Needed: 1,500 a year of the right-hand leg for the inner of two crossing frames in a folding side table. It lives indoors, in view, and owners refinish it themselves. The datum is the 6 mm pivot rod's axis; distances run along the leg.

- The foot stands on the floor 360 mm down, the leg at 52° to it.
- A round handle bar joins the inner face 355 mm up. Its 15.9 mm tenon reaches 12 mm into the leg and is drawn in by a 5 mm countersunk screw from outside.
- Another leg turns 1.6 mm from the outer face.
- A flat leaf lies on the leg's top, 18 mm from the handle's axis, while it swings.
- A 48 mm wide rail crosses the rear edge, centred 267 mm down. Its 18.2 mm slot has its floor 16 mm from the leg's centre line; two 4 mm screws, 28 mm apart, enter 26 mm.
- A 12 mm bolt enters the inner face by 9.3 mm, 255.2 mm up, 6.8 mm towards the rear edge.
- Proof load at the handle: 149 N down, 197 N rearward; the floor pushes the foot up with 102 N.

I make this leg from planed sheesham strip, 36 x 18 mm, oiled so that it can be refinished at home. The 36 mm follows from the leaf, which needs an 18 mm radius round the handle's axis; the 18 mm fits the rail's slot. At the rod hole the foot's 102 N x 222 mm makes about 6 MPa, well within the wood's strength.

The handle gets a blind socket, 16 mm across and 12 mm deep. Its floor stops the tenon, which sets the frame's width, and leaves 6 mm of wood for the screw. That hole is countersunk, because a raised head would rub on the leg 1.6 mm away. Spare glue can escape through it.

On the rear edge a 2 mm notch locates the rail, with 2.8 mm pilots 27 mm deep. The bolt's hole is 13 mm across and 11 mm deep, so it needn't line up exactly. The router cuts the top, notch and holes from one datum.

The model, in OpenSCAD:

```openscad
// Inner leg right.

$fn = 96;

WIDTH = 36;
THICK = 18;
EASE = 2;
ANGLE = 52;                         // of the open legs to the floor
LOWER = 360;                        // along a leg: foot to rod
UPPER = 355;                        // rod to hinge
SCREW_PILOT = 2.8;
SOCKET_D = 16;
SOCKET_DEPTH = 12;                  // the spare glue leaves by the screw's hole
HANDLE_SCREW_D = 5;
HANDLE_HOLE = 5.5;
STRETCHER_W = 48;
STRETCHER_AT = 267;                 // down the leg from the rod
NOTCH = 2;
FIT = 0.2;
FIXING_PITCH = 28;
REAR_PILOT_DEPTH = 27;
PIVOT_HOLE = 6.3;
COLLAR_D = 12;
BOLT_AT = 100;                      // from the handle's axis
KEEP_D = 13;
KEEP_DEPTH = 11;
FIXING_XS = [-STRETCHER_AT - FIXING_PITCH / 2, -STRETCHER_AT + FIXING_PITCH / 2];
REAR_LEAN = asin((WIDTH + COLLAR_D) / 2 / UPPER);   // off the leg: the 36 mm wide bar that carries the bolt hangs from the handle and lies on a 12 mm collar on the rod
SHUT_KEEP = [UPPER - BOLT_AT * cos(REAR_LEAN), BOLT_AT * sin(REAR_LEAN)];   // on the inner leg
eps = 0.01;


// A place on the +z (side 1) or -z (side -1) face of the leg, z pointing out.
module side_face(point, side) {
    translate([point[0], point[1], side * THICK / 2])
        rotate([side > 0 ? 0 : 180, 0, 0])
            children();
}


// Drill down from z = 0.
module hole(d, depth = THICK + eps) {
    translate([0, 0, -depth])
        cylinder(d = d, h = depth + eps);
}


// Disc as wide as the leg, with eased rims.
module eased_end() {
    rotate_extrude()
        intersection() {
            offset(r = EASE)
                square([WIDTH - 2 * EASE, THICK - 2 * EASE], center = true);
            translate([0, -THICK])
                square([WIDTH, 2 * THICK]);
        }
}


// Along x from the rod hole; the stretcher lies in the +y edge.
module leg_blank(pilot, pilot_depth) {
    half = WIDTH / 2;
    toe = half / tan(ANGLE);
    difference() {
        // all eased but the foot
        hull() {
            translate([UPPER, 0, 0]) eased_end();
            translate([-LOWER - 2 * WIDTH, 0, 0]) eased_end();
        }

        // foot
        linear_extrude(THICK + 2 * eps, center = true)
            polygon([
                [-LOWER - 2 * toe, WIDTH],
                [-LOWER - 4 * WIDTH, WIDTH],
                [-LOWER - 4 * WIDTH, -WIDTH],
                [-LOWER + 2 * toe, -WIDTH]
            ]);

        side_face([0, 0], 1) hole(PIVOT_HOLE);

        // notch
        translate([-STRETCHER_AT - (STRETCHER_W + FIT) / 2, half - NOTCH, -THICK / 2 - eps])
            cube([STRETCHER_W + FIT, NOTCH + eps, THICK + 2 * eps]);

        for (x = FIXING_XS)
            translate([x, half - NOTCH, 0])
                rotate([-90, 0, 0])
                    hole(pilot, pilot_depth);
    }
}


module inner_leg(inside) {
    difference() {
        leg_blank(SCREW_PILOT, REAR_PILOT_DEPTH);

        side_face([UPPER, 0], inside) hole(SOCKET_D, SOCKET_DEPTH);

        side_face([UPPER, 0], -inside) {
            hole(HANDLE_HOLE);
            // 90 degree countersink
            translate([0, 0, -HANDLE_SCREW_D])
                cylinder(r1 = 0, r2 = HANDLE_SCREW_D + eps, h = HANDLE_SCREW_D + eps);
        }
    }
}


difference() {
    inner_leg(inside = 1);
    side_face(SHUT_KEEP, 1) hole(KEEP_D, KEEP_DEPTH);
}
```
